- Holds a photoelectric sensor that looks for a pallet, and shields it when the pallet is pushed home against the wall.
- Datum: centre of the sensor's line of sight, seen from the pallet's side.
- Wall behind: 8 mm steel with a 40 mm round window on the datum, and M5 threads at (71.5, -30) and (-71.5, 30) mm. The wall's face runs from 62 mm below the datum to 48 mm above it.
- Sensor: M18 x 1 barrel, 53 mm long, held by nuts 24 mm across flats. It looks out through the plate and must never be touched by a pallet.
- Dust and knocks are normal here.
- Yearly need: 200.

The pallet has to land on steel, so the sensor stands behind the plate and sees through a hole smaller than itself: 16 mm against the 18 mm barrel. That leaves a 1 mm rim in front of the sensor all round.

A flat piece of 2 mm DC01 is enough. The wall backs it everywhere except over the 40 mm window, so a push goes straight into the wall. Laser cutting gives outline and holes in one pass, and powder coating follows.

The plate is 165 x 82 mm with 3 mm corners, inside the wall's free height. The two 5.5 mm screw holes sit in opposite corners, 11 mm from the edges. The sensor's nut is 27.7 mm across corners and passes into the window. It is welded to the back, so the sensor can be set for depth and locked with a second nut.

The part in CadQuery (millimetres):

```python
"""Sensor plate."""

import cadquery as cq

CLEAR = {3: 3.4, 4: 4.5, 5: 5.5, 6: 6.6, 8: 9, 10: 11, 12: 13.5}
EYE_H = 82
EYE_T = 2
EYE_EDGE = 11
LEFT_EYE = (-498, 165)
EYE_HOLE = 16


def eye_screws(eye):
    return [(k * (eye[1] / 2 - EYE_EDGE), -k * (EYE_H / 2 - EYE_EDGE)) for k in (-1, 1)]


eye = LEFT_EYE

result = (
    cq.Workplane("XY")
    .rect(eye[1], EYE_H)
    .extrude(EYE_T)
    .edges("|Z")
    .fillet(3)
    .faces(">Z")
    .workplane(origin=(0, 0, EYE_T))
    .hole(EYE_HOLE)
    .pushPoints(eye_screws(eye))
    .hole(CLEAR[5])
)
```
